This piece joins a small servo gearmotor to its machine and carries the front output bearing. Datum: the machine face and shaft axis; distances run rearward.

- Machine: 60 mm square face, 50 H7 pilot bore, four M5 bolts on a 70 mm circle at 45°. Nothing else may stand out of the face.
- Ring gear behind: seat at 13 mm, bore 47 mm and 12 mm deep.
- Four M3 screws pass through to the housing at radius 29 mm, at 61° and every 90°; a 3 mm dowel at radius 29 mm, 29°.
- Ball bearing 20 x 42 x 12 from 9 mm, with a 0.5 mm shim ahead of it; radial load 1,420 N.
- Shaft seal 20 x 30 x 5 from −2 mm, changed from the machine side.
- A closable M5 grease port, reached from the top, opens between seal and bearing.
- IP65, outdoors-style washing nearby; 1,500 a year.

The fits are all round and on one axis, so I turn the piece from aluminium 6061 bar, then mill it square and anodise it. The bearing seat runs inside the rear spigot, which saves length. Under the spigot's O-ring groove, 1.75 mm of wall remains around the seat.

A 26 mm lip stops the seal, whose bore is open to the front. Behind the lip, a 38 mm room holds grease. The M3 heads sink into 6 mm counterbores, 4.5 mm deep, below the machine face.

The grease port is the tight spot. Its axis lies at 6.5 mm, so an M5 thread carried through to the room would reach 9 mm and cut the shim's seat, which starts at 8.5 mm. The thread therefore stops short, and a 2.4 mm way continues, 0.8 mm clear of the seat. A small relief in the seat's corner lets the shim lie flat.

The model, in CadQuery:

```python
"""Front flange."""

import math
import cadquery as cq

FRAME = 60
HALF = FRAME / 2
FLANGE_D, FLANGE_END = 80, 13       # circle over the flange's corners; its thickness
FILL_X, FILL_Z, FILL_SINK_D, FILL_SINK = -15.5, 6.5, 9.5, 6
PILOT_D, PILOT_H = 50, 2.5
BOLT_CIRCLE, BOLT_HOLE = 70, 5.5
SLIP = 0.03
EDGE, LEAD = 0.3, 0.6                   # edge break, lead-in
CORD_GROOVE_W = 1.3
CORD_GROOVE = 0.75
CLEAR = {2: 2.4, 2.5: 2.9, 3: 3.4}
SINK_D = 6                              # counterbore for M3
DOWEL_HOLE = 3.1
FRONT_BEARING, FRONT_BEARING_AT = (20, 42, 12), 9       # 6004
OUTPUT_SEAL, OUTPUT_SEAL_AT = (20, 30, 5), -2           # pressed in, and changed, from outside
SHIM_T = 0.5
FRONT_BEARING_END = FRONT_BEARING_AT + FRONT_BEARING[2]
FLANGE_SPIGOT_D = 47
FLANGE_SCREW_SEAT = 4.5


def polar(radius, angle):
    return radius * math.cos(math.radians(angle)), radius * math.sin(math.radians(angle))


def ring_of(radius, count, start=0):
    return [polar(radius, start + 360 / count * k) for k in range(count)]


BOLTS = ring_of(BOLT_CIRCLE / 2, 4, 45)
FLANGE_SCREWS, FRONT_DOWEL = ring_of(29, 4, 61), polar(29, 29)
FILL_TAP = (5, 6.2)
FILL_DRILL, FILL_WAY_D, FILL_WAY_END = (4.2, 7.4), 2.4, 7       # both keep clear of the front bearing's seat
SHIM_AT = FRONT_BEARING_AT - SHIM_T
OUTPUT_SEAL_END = OUTPUT_SEAL_AT + OUTPUT_SEAL[2]
FLANGE_OUT = [(PILOT_D, -PILOT_H, EDGE), (PILOT_D, 0), (FLANGE_D, 0, EDGE), (FLANGE_D, FLANGE_END, EDGE),
              (FLANGE_SPIGOT_D - SLIP, FLANGE_END), (FLANGE_SPIGOT_D - SLIP, FRONT_BEARING_END, LEAD)]
FLANGE_IN = [(OUTPUT_SEAL[1], -PILOT_H, LEAD), (OUTPUT_SEAL[1], OUTPUT_SEAL_END), (26, OUTPUT_SEAL_END), (26, OUTPUT_SEAL_END + 1.5),
             (38, OUTPUT_SEAL_END + 1.5), (38, SHIM_AT), (FRONT_BEARING[1], SHIM_AT), (FRONT_BEARING[1], FRONT_BEARING_END, LEAD)]
FLANGE_GROOVE = (FLANGE_SPIGOT_D - 2 * CORD_GROOVE, FLANGE_END + 3, CORD_GROOVE_W)
UNDERCUT, UNDERCUT_W = 0.2, 0.9         # takes the tool's radius out of a bearing seat's corner, so that ring or shim lies on the shoulder
FRONT_SEAT_RELIEF = (FRONT_BEARING[1] + UNDERCUT, SHIM_AT, UNDERCUT_W)


def bevelled(corners):
    """The points of a closed outline whose corners (a, b, chamfer) are cut off."""
    points = []
    for k, (a, b, *chamfer) in enumerate(corners):
        if not chamfer:
            points.append((a, b))
            continue
        for other in corners[k - 1], corners[(k + 1) % len(corners)]:
            share = chamfer[0] / math.dist((a, b), other[:2])
            points.append((a + (other[0] - a) * share, b + (other[1] - b) * share))
    return points


def drill_point(d, angle=118):
    return d / 2 / math.tan(math.radians(angle / 2))


def from_front(spots):
    """Spots (x, y) in the coordinates of the YX plane, which faces the front."""
    return [(y, x) for x, y in spots]


section = bevelled([(d / 2, *rest) for d, *rest in FLANGE_OUT + FLANGE_IN[::-1]])
flange = cq.Workplane("XZ").polyline(section).close().revolve(360, (0, 0), (0, 1))

root, start, width = FLANGE_GROOVE
flange = flange.cut(
    cq.Workplane("XY").workplane(offset=start).circle(FLANGE_D / 2).circle(root / 2).extrude(width)
)
root, start, width = FRONT_SEAT_RELIEF
flange = flange.cut(cq.Workplane("XY").workplane(offset=start).circle(root / 2).extrude(width))

flange = flange.intersect(cq.Workplane("XY").box(FRAME, FRAME, 2 * FRAME))

flange = (
    flange.copyWorkplane(cq.Workplane("YX"))
    .pushPoints(from_front(BOLTS))
    .cskHole(BOLT_HOLE, BOLT_HOLE + 2 * EDGE, 90)
    .pushPoints(from_front(FLANGE_SCREWS))
    .cboreHole(CLEAR[3], SINK_D, FLANGE_SCREW_SEAT)
    .pushPoints(from_front([FRONT_DOWEL]))
    .cskHole(DOWEL_HOLE, DOWEL_HOLE + 2 * EDGE, 90)
)

# The lubricant port opens into the room between seal and bearing
seat = HALF - FILL_SINK
port = (
    cq.Workplane("XY", origin=(FILL_X, 0, FILL_Z))
    .polyline([
        (0, HALF),
        (FILL_SINK_D / 2, HALF),
        (FILL_SINK_D / 2, seat),
        (FILL_TAP[0] / 2 + 0.2, seat),
        (FILL_TAP[0] / 2, seat - 0.2),
        (FILL_TAP[0] / 2, seat - FILL_TAP[1]),
        (FILL_DRILL[0] / 2, seat - FILL_TAP[1]),
        (FILL_DRILL[0] / 2, seat - FILL_DRILL[1]),
        (FILL_WAY_D / 2, seat - FILL_DRILL[1] - drill_point(FILL_DRILL[0] - FILL_WAY_D)),
        (FILL_WAY_D / 2, FILL_WAY_END),
        (0, FILL_WAY_END),
    ])
    .close()
    .revolve(360, (0, 0), (0, 1))
)

result = flange.cut(port)
```
